- Carries a servo motor on its machine and holds the front bearing and shaft seal. Distances run rearward from the mounting face.
- Machine: pilot 80 j6, 3 high; 90 mm square face; four 7 mm holes at 45° on a 100 circle. M6 x 25 screws enter from the motor side.
- Motor housing at 51: register 80 H7, 5.5 deep; four M5 threads at 45° on a 100 circle; a 3 mm dowel at x 22, y −40, standing 3 proud. O-ring 77 x 1.5.
- Bearing 40 x 12, from 13.5 to 25.5, free to slide, with a spring washer 1.9 high ahead of it.
- Seal 30 x 7, from 3 to 10, fitted from the front.
- Shaft 17 across in seal and bearing; its shoulder for the driven hub is at 0.
- Winding 71.5 across reaches forward to 41.
- Loads: 430 N radial at the bearing, a 7.2 kg motor overhung, 9.6 N m.
- IP64; 5,000 a year.

The M6 screws need room behind the flange, so the body narrows to a neck, 85 across flats and 81 across diagonals. A 10 mm head clears it by 4.5. At 5,000 a year a die with four slides can form that neck, in A380, with 1.2° on the slides' end faces.

Inside, the bore opens to 74 at the rear to pass the winding; the neck's thinnest wall is 3.8. A 4 mm web carries the bearing boss, with six ribs behind it to spread the radial load. The seal goes in from one side of the web and the bearing from the other.

The fits, the joint faces and the boss's end are turned. The bearing seat is 40 H6, so the outer ring can slide. The spigot is 79.96 with an O-ring groove 77.7 across, which squeezes the cord by 23%. The rear M5 holes line up with the flange holes, so a key passes through. The pilot is turned to +0.012 / −0.007, which is j6. A lower limit of −0.009 would be easier to turn, but could fall 0.002 below j6. The lathe has 0.019 here, and the bearing seat allows only 0.016. The model below draws the pilot at 80 and gives its limits in a comment.

The part in FreeCAD (millimetres):

```python
"""Front shield. The mounting face is z = 0 and z points forward to the machine, so distances rearward are negative here; y is the motor's top."""

import FreeCAD as App
import Part
from FreeCAD import Vector
from math import cos, hypot, radians, sin, tan

SHIELD_L = 51
STOCK = 0.5  # on machined faces
DRAFT = 1.5  # degrees, inside
BLEND, ROOT_R = 1.5, 0.8
LEAD_IN = 0.5
SPIGOT_PLAY = 0.04
DIAGONALS = (45, 135, 225, 315)
M5_CLEAR = 5.5
FRAME, CORNER_D, FLANGE_T, RIM_R = 90, 120, 7, 0.5
BOLT_CIRCLE, BOLT_HOLE = 100, 7
PILOT_D, PILOT_H, PILOT_BORE = 80, 3, 76  # the pilot is turned to j6, +0.012 / -0.007
NECK_FLATS, NECK_DIAGONAL, PLATE_T = 85, 81, 5
SLIDE_DRAFT = 1.2
SHIELD_BORE, WEB_FRONT, WEB_BACK, SEAL_BOSS_D = 74, -5.5, -9.5, 36
SHIELD_BOSS_D, SHIELD_BOSS_END = 48, -26.5
SHIELD_RIBS, SHIELD_RIB_T, SHIELD_RIB_END = 6, 2.5, -19
SEAL_BOSS_AT = -1.5  # behind the shaft's shoulder, so that a hub of any size runs clear of it
LIP_BORE, SEAL_AT = 24, -10  # the shoulder behind the shaft seal
REGISTER_D = 80
SPIGOT_L = 5
ORING_GROOVE_D = 77.7
ORING_GROOVE_W = 2
ORING_AT = 2.5
DOWEL_L = 8
DOWEL_IN = 5
DOWEL_HOLE = 3.3
FRONT_DOWEL = (22, -40)
DOWEL_HOLE_L = DOWEL_L - DOWEL_IN + 0.5
FRONT_BEARING, FRONT_BEARING_AT = (17, 40, 12, 24.4), -13.5  # 6203
SEAL_OD = 30
SEAL_LEAD = 1.2
WAVE_H = 1.9
BORE_FIT = 0.01

ORIGIN, Z = Vector(0, 0, 0), Vector(0, 0, 1)


def polar(radius, angle):
    return radius * cos(radians(angle)), radius * sin(radians(angle))


def on_circle(diameter, angles=DIAGONALS):
    return [polar(diameter / 2, a) for a in angles]


def drafted(depth, angle=DRAFT):
    """What a diameter gains or loses by draft over this depth."""
    return 2 * abs(depth) * tan(radians(angle))


def half_section(*points):
    """A section to revolve about z, from (diameter, z) or (diameter, z, corner radius)."""
    corners = [Vector(p[0] / 2, 0, p[1]) for p in points]
    edges, last = [], corners[-1]  # the first and last corners are always sharp
    for i, p in enumerate(points):
        corner = corners[i]
        if len(p) == 3:
            radius = p[2]
            before = (corners[i - 1] - corner).normalize()
            after = (corners[i + 1] - corner).normalize()
            half = before.getAngle(after) / 2
            start = corner + before * (radius / tan(half))
            stop = corner + after * (radius / tan(half))
            middle = corner + (before + after).normalize() * (radius / sin(half) - radius)
            edges.append(Part.LineSegment(last, start).toShape())
            edges.append(Part.Arc(start, middle, stop).toShape())
            last = stop
        else:
            edges.append(Part.LineSegment(last, corner).toShape())
            last = corner
    return Part.Face(Part.Wire(edges))


def turned(*points):
    return half_section(*points).revolve(ORIGIN, Z, 360)


def square_bar(across, bottom, top):
    return Part.makeBox(across, across, top - bottom, Vector(-across / 2, -across / 2, bottom))


def octagon(flats, diagonal, bottom, top):
    return square_bar(flats, bottom, top).common(square_bar(diagonal, bottom, top).rotated(ORIGIN, Z, 45))


def rectangle(length, width, x, z):
    a, b, w = x - length / 2, x + length / 2, width / 2
    return Part.makePolygon([Vector(a, -w, z), Vector(b, -w, z), Vector(b, w, z), Vector(a, w, z), Vector(a, -w, z)])


def spigot_outline(way, face):
    """From the joint face to the end of a shield's spigot, with its O-ring groove."""
    d, near, far = REGISTER_D - SPIGOT_PLAY, ORING_AT - ORING_GROOVE_W / 2, ORING_AT + ORING_GROOVE_W / 2
    steps = [(d, 0), (d, near), (ORING_GROOVE_D, near), (ORING_GROOVE_D, far), (d, far), (d, SPIGOT_L - LEAD_IN), (d - 2 * LEAD_IN, SPIGOT_L)]
    return [(a, face + way * b) for a, b in steps]


def frame_outline(bottom, top):
    return square_bar(FRAME, bottom, top).common(Part.makeCylinder(CORNER_D / 2, top - bottom, Vector(0, 0, bottom)))


def neck_faces(across):
    """Heights of the flange's back and the plate's front, which lean toward the rim by the slides' draft."""
    rise = (FRAME - across) / 2 * tan(radians(SLIDE_DRAFT))
    return -FLANGE_T - rise, -SHIELD_L + PLATE_T + rise


def on_rim(point):
    return max(abs(point.x), abs(point.y)) > FRAME / 2 - 0.1 or hypot(point.x, point.y) > CORNER_D / 2 - 0.1


def front_shield_casting():
    nose, back, end = PILOT_H + STOCK, -SHIELD_L - STOCK, -SHIELD_L - SPIGOT_L - STOCK
    wide, narrow = CORNER_D + 10, FRAME / 2
    boss_end, wave_seat = SHIELD_BOSS_END - STOCK, FRONT_BEARING_AT + WAVE_H - STOCK
    bearing, seal, lip = FRONT_BEARING[1] - 2 * STOCK, SEAL_OD - 2 * STOCK, LIP_BORE - 2 * STOCK

    # what one slide takes out, drawn along +x
    corners = [Vector(d / 2, -wide / 2, neck_faces(d)[k]) for d, k in ((narrow, 0), (wide, 0), (wide, 1), (narrow, 1))]
    waist = Part.Face(Part.makePolygon(corners + corners[:1])).extrude(Vector(0, wide, 0))
    waist = waist.cut(octagon(NECK_FLATS, NECK_DIAGONAL, back, 0))
    waist = waist.makeFillet(BLEND, [e for e in waist.Edges
                                     if hypot(e.CenterOfMass.x, e.CenterOfMass.y) < FRAME / 2 and e.BoundBox.ZLength < 1])
    waist = waist.common(Part.makeBox(wide, wide, -back, Vector(0, 0, back)).rotated(ORIGIN, Z, -45))

    casting = frame_outline(back, STOCK)
    casting = casting.cut([waist.rotated(ORIGIN, Z, a) for a in (0, 90, 180, 270)]).removeSplitter()
    casting = casting.makeFillet(RIM_R, [e for e in casting.Edges
                                         if back + 1 < e.CenterOfMass.z < 0 and e.BoundBox.ZLength < 1 and on_rim(e.CenterOfMass)])

    pilot, spigot = PILOT_D + 2 * STOCK, REGISTER_D + 2 * STOCK
    casting = casting.fuse(turned(
        (0, 0), (pilot + 3, 0), (pilot + 3, STOCK), (pilot + 0.4, STOCK, ROOT_R), (pilot, nose), (0, nose))).removeSplitter()
    casting = casting.fuse(turned(
        (0, back + 1), (spigot + 3, back + 1), (spigot + 3, back), (spigot + 0.4, back, ROOT_R), (spigot, end), (0, end))).removeSplitter()
    casting = casting.cut(turned(
        (0, nose), (PILOT_BORE, nose), (PILOT_BORE - drafted(nose - WEB_FRONT, 3), WEB_FRONT, BLEND),
        (SEAL_BOSS_D + drafted(WEB_FRONT - SEAL_BOSS_AT, 5), WEB_FRONT, BLEND),
        (SEAL_BOSS_D, SEAL_BOSS_AT, 1), (seal, SEAL_BOSS_AT), (seal - drafted(SEAL_AT - SEAL_BOSS_AT, 2), SEAL_AT + STOCK, ROOT_R),
        (lip, SEAL_AT + STOCK), (lip - 0.3, wave_seat), (0, wave_seat)))
    casting = casting.cut(turned(
        (0, end), (SHIELD_BORE, end), (SHIELD_BORE - drafted(end - WEB_BACK), WEB_BACK, BLEND),
        (SHIELD_BOSS_D + drafted(boss_end - WEB_BACK, 2), WEB_BACK, BLEND), (SHIELD_BOSS_D, boss_end, 1), (bearing, boss_end),
        (bearing - drafted(boss_end - wave_seat), wave_seat, ROOT_R), (0, wave_seat)))

    rib_at, rib_top = (SHIELD_BOSS_D + SHIELD_BORE) / 4, WEB_BACK + 1
    rib_l, rib_t = (SHIELD_BORE - SHIELD_BOSS_D) / 2 + 3, SHIELD_RIB_T + drafted(SHIELD_RIB_END - WEB_BACK, 2)
    taper = drafted(rib_top - SHIELD_RIB_END, 2)
    rib = Part.makeLoft([rectangle(rib_l, rib_t, rib_at, rib_top),
                         rectangle(rib_l - taper, rib_t - taper, rib_at, SHIELD_RIB_END)], True, True)
    casting = casting.fuse([rib.rotated(ORIGIN, Z, k * 360 / SHIELD_RIBS) for k in range(SHIELD_RIBS)]).removeSplitter()
    # the ribs' roots on the web, the boss and the wall; the circles between the ribs stay as they are
    roots = [e for e in casting.Edges
             if SHIELD_RIB_END + 0.1 < e.CenterOfMass.z < WEB_BACK + 0.1
             and SHIELD_BOSS_D / 2 < hypot(e.CenterOfMass.x, e.CenterOfMass.y) < SHIELD_BORE / 2
             and not isinstance(e.Curve, Part.Circle)]
    return casting.makeFillet(ROOT_R, roots)


def front_shield_bores():
    """The seal's bore, then the floating bearing's seat, from the front."""
    wave_seat, bearing = FRONT_BEARING_AT + WAVE_H, FRONT_BEARING[1] + BORE_FIT
    return ([(SEAL_OD + 2 * LEAD_IN, SEAL_BOSS_AT), (SEAL_OD, SEAL_BOSS_AT - SEAL_LEAD), (SEAL_OD, SEAL_AT), (LIP_BORE, SEAL_AT)],
            [(LIP_BORE, wave_seat), (bearing, wave_seat), (bearing, SHIELD_BOSS_END + LEAD_IN), (bearing + 2 * LEAD_IN, SHIELD_BOSS_END)])


beyond, end = CORNER_D + 10, -SHIELD_L - SPIGOT_L
seal, bearing = front_shield_bores()
shield = front_shield_casting()
shield = shield.cut(turned(
    (beyond, 0), (PILOT_D, 0), (PILOT_D, PILOT_H - LEAD_IN), (PILOT_D - 2 * LEAD_IN, PILOT_H), (PILOT_BORE - 4, PILOT_H),
    (PILOT_BORE - 4, PILOT_H + 1), (beyond, PILOT_H + 1)))
shield = shield.cut(turned(
    (beyond, -SHIELD_L), *spigot_outline(-1, -SHIELD_L), (0, end), (0, end - 1), (beyond, end - 1)))
shield = shield.cut(turned(
    (0, SEAL_BOSS_AT), *seal, *bearing, (SHIELD_BOSS_D + 2, SHIELD_BOSS_END), (SHIELD_BOSS_D + 2, SHIELD_BOSS_END - 1),
    (0, SHIELD_BOSS_END - 1)))
for x, y in on_circle(BOLT_CIRCLE):
    shield = shield.cut(Part.makeCylinder(BOLT_HOLE / 2, 2 * FLANGE_T, Vector(x, y, -2 * FLANGE_T)))
    shield = shield.cut(Part.makeCylinder(M5_CLEAR / 2, 2 * PLATE_T, Vector(x, y, -SHIELD_L)))
dowel_end = -SHIELD_L + DOWEL_HOLE_L
dowel_hole = turned((0, -SHIELD_L - 1), (DOWEL_HOLE, -SHIELD_L - 1), (DOWEL_HOLE, dowel_end),
                    (0, dowel_end + DOWEL_HOLE / 2 * tan(radians(20))))
shield = shield.cut(dowel_hole.translated(Vector(FRONT_DOWEL[0], FRONT_DOWEL[1], 0)))

result = shield
Part.show(result)
```
